- This rail ties a desk's two front posts together above a wide drawer, and receives the drawer's lock bolt.
- Datum: the posts' front face and the middle of the desk. The posts are 46 mm deep and 678 mm apart.
- Each post has two square-cornered mortises, 14.2 mm high and 25 mm deep: one 10.2 mm thick centred 15 mm back, one 8.2 mm thick centred 34 mm back.
- A 6 mm peg hole enters each post from behind at the mortises' mid-height, 12 mm in from the post's inner face, and crosses both mortises.
- Above stands a board 22 mm thick, flush in front, with 8 mm dowel holes 290 mm either side of the middle and 11 mm back.
- From that board down to the drawer's top edge is 24 mm.
- The bolt, 10 x 5 mm, rises 8 mm from the drawer at the middle, centred 13.6 mm back.
- The drawer is worked by hand, indoors. 40 rails a year.

The rail is pine, 46 mm deep like the posts and 22 mm high, which leaves the drawer 2 mm of headroom. It is sawn and then routed.

Twin upright tenons, 10 and 8 mm thick, 14 mm high and 24 mm long, fill the mortises. Their broad faces glue to the posts' long grain, which a single flat tenon would offer little of. One 6 mm hole through both takes the peg. As the tenons differ, the rail cannot go in back to front.

It can go in either face up, so the fitter need not sort the faces. The 8 mm dowel holes run right through, and both faces have a bolt mortise. Each mortise is 13.5 x 7.2 mm, which gives the bolt more than 1 mm all round, and 9 mm deep for a bolt that enters about 6 mm. The two leave 4 mm of wood between them.

The model, in FreeCAD:

```python
"""Upper rail. Takes the drawer's bolt and the frieze's dowels, either face up."""

import FreeCAD as App
import Part
from FreeCAD import Vector

FIT = 0.2
FINE_CORNER = 2  # routed inside corners
TENON_L = 24
DOWEL_D = 8
PEG_D = 6
BOTH = (-1, 1)
WIDTH = 770
POST = 46
RAIL_T = 22
SPAN = WIDTH - 2 * POST
RAIL_TENONS = [(15, 10), (34, 8)]  # twin tenons' middle and thickness; a rail goes in one way round
RAIL_TENON_H = 14
FRIEZE_DOWELS = (-290, 290)
DRAWER_FRONT = 22
PLATE_T = 1.5
LEVER_T = 4
BOLT_T = 5
LEVER_Z = PLATE_T + FIT
BOLT_Z = LEVER_Z + LEVER_T + FIT
KEEP_W = 13.5
KEEP_H = 7.2
KEEP_DEPTH = 9


def make_lower_rail():
    rail = Part.makeBox(SPAN, POST, RAIL_T, Vector(-SPAN / 2, 0, 0))
    length = SPAN + 2 * TENON_L
    tenons = [
        Part.makeBox(length, thick, RAIL_TENON_H, Vector(-length / 2, y - thick / 2, (RAIL_T - RAIL_TENON_H) / 2))
        for y, thick in RAIL_TENONS
    ]
    pegs = [
        Part.makeCylinder(PEG_D / 2, POST, Vector(s * (SPAN + TENON_L) / 2, 0, RAIL_T / 2), Vector(0, 1, 0))
        for s in BOTH
    ]
    return rail.multiFuse(tenons).removeSplitter().cut(pegs)


dowels = [Part.makeCylinder(DOWEL_D / 2, RAIL_T, Vector(x, RAIL_T / 2, 0)) for x in FRIEZE_DOWELS]

keep_y = DRAWER_FRONT - BOLT_Z - BOLT_T / 2
keep = Part.makeBox(KEEP_W, KEEP_H, KEEP_DEPTH, Vector(-KEEP_W / 2, keep_y - KEEP_H / 2, 0))
upright = [e for e in keep.Edges if e.BoundBox.ZLength > KEEP_DEPTH / 2]
keep = keep.makeFillet(FINE_CORNER, upright)

result = (
    make_lower_rail()
    .cut(dowels)
    .cut(keep.translated(Vector(0, 0, RAIL_T - KEEP_DEPTH)))
    .cut(keep)
)
Part.show(result)
```
